A servo motor needs a lid over its encoder that a fitter can take off on the machine and close again to IP67. It goes on the flat rear face of an aluminium housing, which has a 134 bore 8 deep with a lead-in and four M4 threads 13 deep on a 143 circle at 45°; the encoder, 50 across, ends 2.7 mm inside that face, and a connector box overhangs from 79.5 above the axis. Warming can raise the pressure inside by 30 kPa, coolant and chips lie outside, and the yearly need is 1,500.

Inside pressure pushes with 0.03 × π × 67² ≈ 420 N, little for four M4 screws. A plain disc 5 mm thick is enough: as a supported plate it sees about 8 MPa.

It is sand cast in A356 with its spigot and then turned. The rim is 154 across, so it covers the screws and stays under the box. The spigot is 7 long with a groove 1.5 deep for a 2 mm O-ring. The seal lies inside the screw circle, so the screws need none. The spigot is hollow, with a slight taper for the core, and the encoder keeps its 2.7 mm of room.

The screws are countersunk and leave no heads to catch chips. An O-ring holds a cover fast after months in service. Two notches under the rim, 4 mm in and 2 mm high, therefore take a screwdriver.

The part in CadQuery (millimetres):

```python
"""Rear cover. z = 0 is the face that lies on the housing; +z points away from the motor, and +y is up, toward the connector box."""

import cadquery as cq

CLEARANCE = {3: 3.4, 4: 4.5, 5: 5.5, 6: 6.6, 8: 9.0}
LEAD_IN = 0.5
COUNTERSINK_D = 9
CAST_R = 2  # the cast corner inside the spigot
REGISTER_D, SPIGOT_BORE, SPIGOT_L, SPIGOT_PLAY = 134, 126, 7, 0.08
ORING_DEPTH = 1.5
ORING_GROOVE = 2.65
COVER_D, COVER_T = 154, 5
COVER_CIRCLE = 143
COVER_SCREW = 4
PRY_D, PRY_IN, PRY_H, PRY_ANGLE = 12, 4, 2, -31  # two notches for a screwdriver, each where the housing's face is solid


def spigot(root, way, register=REGISTER_D):
    """Outline of a spigot with its O-ring groove, from the joint face at z = root to its tip."""
    r, groove = (register - SPIGOT_PLAY) / 2, register / 2 - ORING_DEPTH
    near, far = (SPIGOT_L - ORING_GROOVE) / 2, (SPIGOT_L + ORING_GROOVE) / 2
    steps = [(r, 0), (r, near), (groove, near), (groove, far), (r, far), (r, SPIGOT_L - LEAD_IN), (r - LEAD_IN, SPIGOT_L)]
    return [(radius, root + way * z) for radius, z in steps]


def cover_section():
    rim, inside = COVER_D / 2, SPIGOT_BORE / 2 - 1
    return [(0, 0), (inside - 0.4, 0), (inside, -SPIGOT_L), *spigot(0, -1)[::-1], (rim, 0), (rim, COVER_T - LEAD_IN), (rim - LEAD_IN, COVER_T), (0, COVER_T)]


cover = (
    cq.Workplane("XZ")
    .polyline(cover_section())
    .close()
    .revolve(360, (0, 0, 0), (0, 1, 0))
)

# the corner inside the spigot is the smallest circle
cover = cover.edges("%CIRCLE").edges(cq.selectors.RadiusNthSelector(0)).fillet(CAST_R)

cover = (
    cover.faces(">Z")
    .workplane(origin=(0, 0, COVER_T))
    .polarArray(COVER_CIRCLE / 2, 45, 360, 4)
    .cskHole(CLEARANCE[COVER_SCREW], COUNTERSINK_D, 90)  # ISO 10642
)

pry_notches = (
    cq.Workplane("XY")
    .polarArray(COVER_D / 2 + PRY_D / 2 - PRY_IN, PRY_ANGLE, 360, 2)
    .circle(PRY_D / 2)
    .extrude(PRY_H)
)

result = cover.cut(pry_notches)
```
